In a robot joint, the inner ring of a crossed roller bearing must be held hard against a shoulder on the output hub. Design the part that holds it. Datum: the ring's free face; depths run into the bearing.

- Inner ring: bore 50, width 13, outside about Ø62.
- Hub: inside the ring its end face lies at depth 4.8. From Ø34 to Ø50 that face is free for fastening.
- A rim on the hub, Ø34, passes through the middle.
- The gear's cup turns with the hub and starts 4.5 outside the datum. Nothing may touch it.
- The joint tilts the bearing with up to 92 N m, and the ring must not lift.
- Ring widths vary slightly, and the clamp must still bear on the ring.
- It runs in grease.
- 4,500 a year.

For the ring to stay down under 92 N m at a radius of 25 mm, the clamp needs about 2 x 92 / 0.025 = 7.4 kN. Eight M2.5 screws of class 12.9 on a 44 mm circle, at 0.9 N m, give about 2 kN each, 16 kN in all.

The screws pull at radius 22, but the ring pushes back between 25 and 28, so a thin washer would dish. I add a pilot 4.5 mm long inside the bearing's bore, which makes the section 8 mm deep between the screws. The flange over the ring is 3.5 mm thick and Ø56.

With a ring of nominal width the pilot ends 0.3 mm short of the hub's face, so the force still goes to the ring if it is slightly narrower. The 34.4 bore clears the hub's rim by 0.2. The heads sink 2.7 mm into counterbores, which keeps them below the rear face, 1 mm from the cup.

It is turned from 7075 bar and drilled. The stronger alloy is for the narrow webs round the counterbores.

CAD program (build123d, mm):

```python
"""Large bearing clamp. The ring's free face lies at z = 4, and z runs into the bearing."""

import math
from math import cos, radians, sin
from types import SimpleNamespace
from typing import NamedTuple
from build123d import *

BOARD = 1.6
PLATE_STANDOFF = 9
LONG_STANDOFF = 14
BRAKE_EAR = 2
DRIVE_SPACER = 3
HEAT_PLATE = 3
HEAT_POST = (8, 27)
READ_HEIGHT = 1.3
DISC_THICK = 2
MOTOR_LIP = 1
OUTPUT_COLLAR = (4, 3.5)
ROTOR_SHIM = 0.3  # chosen in steps of 0.02, for 0.02 to 0.04 of end float


def module(**sizes):
    j = SimpleNamespace(**sizes)
    j.front = j.floor + j.bearing[2]  # the output bearing's front face
    j.brim = j.front + 1.5  # where the retainer seats on the gear housing
    j.hub_top = j.lid + 0.5
    j.boss = j.hub_top - 1.5  # where the sensor seats on the hub
    j.face = j.hub_top + 0.5 + j.sensor[3]  # where the next link seats on the sensor
    j.cup_face = j.floor - j.clamp_web
    j.nose = j.cup_face - 1  # rear face of the hub and of the bearing clamp
    j.ring_face = j.cup_face - j.cup_length
    j.ring_back = j.ring_face - j.ring[1]
    j.ledge = j.ring_face + j.ring[1]  # front of the ledge that takes the rigid ring's screws
    j.parting = j.ring_face - j.ring_pilot  # where the motor housing seats on the gear housing
    j.seal_floor = j.ring_back - 1 - j.shaft_seal[2]
    j.front_ball = j.seal_floor - 1 - j.ball[2]  # rear face of the front ball bearing
    j.stack = j.front_ball - 2.5 + j.nest[0]  # nest: how much further the front and the rear ball bearing reach in under the windings
    j.channel = j.stack + j.winding + 1
    j.rear = j.stack - j.motor[1] - j.winding - 1  # front face of the rear flange
    j.rear_boss = j.rear + j.nest[1]
    j.tail = j.rear_boss - j.ball[2] - 1.5
    j.rear_ball = j.rear_boss - j.ball[2] + ROTOR_SHIM  # rear face of the rear ball bearing
    j.encoder = j.tail - BRAKE_EAR - LONG_STANDOFF
    j.motor_track, j.output_track = j.encoder + READ_HEIGHT, j.encoder - BOARD - READ_HEIGHT  # the faces of the two encoder rings
    j.shaft_tail, j.tube_tail = j.motor_track + MOTOR_LIP, j.output_track - DISC_THICK - OUTPUT_COLLAR[1]  # the ends that they stop on
    j.tube_head = j.boss - 1.5  # stops under a lip in the hub
    j.plate = j.tail - HEAT_POST[1] if j.posts else j.encoder - BOARD - PLATE_STANDOFF  # front face of the heat plate
    j.driver = j.plate - HEAT_PLATE - DRIVE_SPACER
    j.lead_r = (j.motor[0] + j.motor[2]) / 4
    j.notch_r = j.lead_r + 1.3  # the motor's leads pass just outside the brake
    return j


BIG = module(name="Large", bearing=(50, 80, 13), rollers=64.3, floor=4, lid=22, flange=98, pilot=81, case=80, bolt=(4, 30, 90, 8), lid_screw=(3, 10, 4),  # thread, length, circle, count
             lip_seal=(56, 64, 3.5), sensor=(80, 61, 39, 8), spoke=(10, 5), sensor_pilot=2, window=58, hub_screw=(4, 18, 30, 8), rim_screw=(3, 10, 70, 8),  # sensor: outside, rim bore, hub, thickness
             gear=20, pitch_d=50.8, ring=(70, 7.5), ring_pilot=4, ring_screw=(3, 16, 62, 12), cup_length=21.5, cup_boss=(32, 16, 3.5), cup_screw=(3, 12, 24, 8), clamp_web=2.5,
             clamp_pilot=4.5, clamp_screw=(2.5, 12, 44, 8), shim_bore=63, posts=True, nest=(2.5, 2), tie_screw=(2.5, 45, 75, 4), circlip=(17, 16.2, 2.3, 3.8),  # circlip: shaft, groove, back, lugs
             motor=(70, 10, 51, 40), winding=5, rim=2, ball=(20, 32, 7), ball_name="6804", ball_split=23.8, shaft_seal=(20, 28, 4), shaft_end=18, flats=16.6, tube=12, rear_screw=(2.5, 10, 75, 2), pilot_relief=0, brake_d=56,
             motor_nm=0.75, gear_nm=(64, 107), brake_nm=0.8, rated=56, peak=85, grams=dict(outer=157, inner=113, ring=105, cup=50, cam=75, stack=89, windings=103, rotor=72, brake=120, disc=18, shim=0.6))
FIT = 0.03
CUP_RIM = 1  # wall of the hub's rim that centres the cup
PITCH = {1.6: 0.35, 2: 0.4, 2.5: 0.45, 3: 0.5, 4: 0.7, 6: 1}
CLEARANCE = {1.6: 1.8, 2.5: 2.9, 3: 3.4, 4: 4.5, 6: 6.6}
HEAD = {1.6: 3, 2.5: 4.5, 3: 5.5, 4: 7}


class Holes(NamedTuple):
    """A pattern of holes that enter at height z and run down (way -1) or up (way 1)."""
    kind: str  # drilled (through), blind, reamed, flat (a counterbore), tapped (blind) or tapped through
    d: float
    spots: list
    z: float
    depth: float
    way: int = -1

    @property
    def drilled(self):
        return self.depth + 3 * PITCH[self.d] if self.kind == "tapped" else self.depth


def circle_of(diameter, count, start=0.0):
    return [(diameter / 2 * cos(a), diameter / 2 * sin(a)) for a in (radians(start + 360 * k / count) for k in range(count))]


def pattern(screw, half_step=False):
    return circle_of(screw[2], screw[3], 180 / screw[3] if half_step else 0)


def drum(d, z0, z1, at=Location(), top_d=None):
    """A cylinder, or a cone with draft, between two heights of a frame."""
    plane = Plane(at * Pos(0, 0, min(z0, z1)))
    low, high = (d, top_d) if z0 < z1 else (top_d, d)
    return Solid.make_cone(low / 2, high / 2, abs(z1 - z0), plane) if top_d else Solid.make_cylinder(d / 2, abs(z1 - z0), plane)


def bores(patterns, at=Location()):
    """What the patterns take out. Threads are plain at their major diameter, with the tap drill running on under a blind one."""
    out = []
    for h in patterns:
        for spot in h.spots:
            bore = drum(h.d, h.z, h.z + h.way * h.depth, at * Pos(*spot))
            out.append(bore.fuse(drum(h.d - PITCH[h.d], h.z, h.z + h.way * h.drilled, at * Pos(*spot))) if h.kind == "tapped" else bore)
    return out


def chamfered(profile):
    """(radius, z) corners; a third number breaks that corner by so much."""
    out = []
    for before, corner, after in zip(profile[-1:] + profile[:-1], profile, profile[1:] + profile[:1]):
        if len(corner) == 2:
            out.append(corner)
        else:
            out += [tuple(c + (n - c) * corner[2] / math.dist(corner[:2], near[:2]) for c, n in zip(corner[:2], near)) for near in (before, after)]
    return out


def turned(profile, *patterns):
    """A profile revolved about z, and its holes."""
    with BuildPart() as piece:
        with BuildSketch(Plane.XZ):
            with BuildLine():
                Polyline(*chamfered(profile), close=True)
            make_face()
        revolve(axis=Axis.Z)
        for holes in patterns:
            add(bores([holes]), mode=Mode.SUBTRACT)
    return piece.part


def bearing_clamp(j):
    """Its screws draw the inner ring against the hub's shoulder; with a ring of nominal width it is 0.3 clear of the hub, so it still bears on a slightly narrower one.
    They are tightened to 0.9 N m, about 2 kN each; its long pilot keeps it from dishing, and its webs under 330 MPa."""
    seat, bore, top, screw = (j.bearing[0] - FIT) / 2, j.cup_boss[0] / 2 + CUP_RIM + 0.2, j.floor + j.clamp_pilot, j.clamp_screw[0]
    profile = [(bore, j.nose, 0.3), (bore, top, 0.3), (seat, top, 0.4), (seat, j.floor), (j.lip_seal[0] / 2, j.floor, 0.3), (j.lip_seal[0] / 2, j.nose, 0.3)]
    return profile, [Holes("drilled", CLEARANCE[screw], pattern(j.clamp_screw), j.nose, top - j.nose, 1), Holes("flat", HEAD[screw] + 0.5, pattern(j.clamp_screw), j.nose, screw + 0.2, 1)]


j = BIG
drawing = bearing_clamp(j)

profile, patterns = drawing

result = turned(profile, *patterns)
```
